Sixty minutes have to be read from this dial, which lies above a second, smaller-looking one and frames it.

Datum: the back of the clock's front plate, and the clock's axis.
- The plate's opening, through which the dial is seen, is 140 mm across.
- The dial rests on two spacers 14 mm behind the datum, 45 mm to each side of the axis, and is held there by M3 screws with heads 1.9 mm high.
- The minute hand is 63 mm long and sweeps 9.2 mm behind the datum.
- Other screws end 9 mm behind the datum, between 73 and 79 mm from the axis.
- A ring of 166 mm bore surrounds the dial.
- The lower dial's marks end 39.5 mm from the axis and should run to the edge of the frame.

The dial is painted in one colour. Dry room, no load. 2,000 a year.

With one colour of paint the marks need depth to show, so I engrave 90 degree vees. The minute marks are 2.1 mm square and so 1.03 mm deep. A 1 mm sheet would be cut through; 1.5 mm leaves 0.47 mm. The material is aluminium 5052-H32, cut by laser.

At that thickness the face lies 12.5 mm behind the plate. The heads of the holding screws then clear the minute hand by 1.4 mm.

The marks lie on a 130 mm circle, just beyond the hand's tip. Every fifth is 3.6 mm long, so the count can be read at a glance.

The dial is 160 mm across, 10 mm wider than the opening on each side. Its edge stays hidden until one looks in from almost 39 degrees off the axis. The window is 78 mm, so it covers the last 0.5 mm of the lower marks.

The model, in CadQuery:

```python
"""Outer dial.

Its back lies on z = 0, 14 mm behind the datum; +z points toward the reader of the clock, and the clock's axis is x = y = 0.
"""

import cadquery as cq

outer_dial_t = 1.5
outer_dial_d = 160
window_d = 78
dial_screw_pitch = 90
m3_clear = 3.4
tick_floor = 0.04
minute_circle, minute_tick, five_tick = 130, (2.1, 2.1), (3.6, 2.1)  # (radial, across)
minute_ticks = 60
five_ticks = 12


def make_ring(outer, bore, thickness):
    """A plain ring, the dial's blank."""
    return cq.Workplane("XY").circle(outer / 2).circle(bore / 2).extrude(thickness)


def make_tick(length, width):
    """The groove of one tick, below z = 0, with its 45 degree walls run on above."""
    depth = (width - tick_floor) / 2
    above = 0.2

    def wedge(plane, size):
        floor, top = size / 2 - depth, size / 2 + above
        return (
            cq.Workplane(plane)
            .polyline([(-floor, -depth), (floor, -depth), (top, above), (-top, above)])
            .close()
            .extrude(length + width, both=True)
        )

    return wedge("XZ", length).intersect(wedge("YZ", width))


dial = (
    make_ring(outer_dial_d, window_d, outer_dial_t)
    .faces(">Z")
    .workplane(origin=(0, 0, 0))
    .rarray(dial_screw_pitch, 1, 2, 1)
    .hole(m3_clear)
)

# the long ticks take the place of every fifth minute tick
short = make_tick(*minute_tick).translate((minute_circle / 2, 0, outer_dial_t))
long = make_tick(*five_tick).translate((minute_circle / 2, 0, outer_dial_t))
ticks = cq.Workplane("XY")
for i in range(minute_ticks):
    tick = short if i % (minute_ticks // five_ticks) else long
    ticks = ticks.add(tick.rotate((0, 0, 0), (0, 0, 1), i * 360 / minute_ticks))

result = dial.cut(ticks)
```
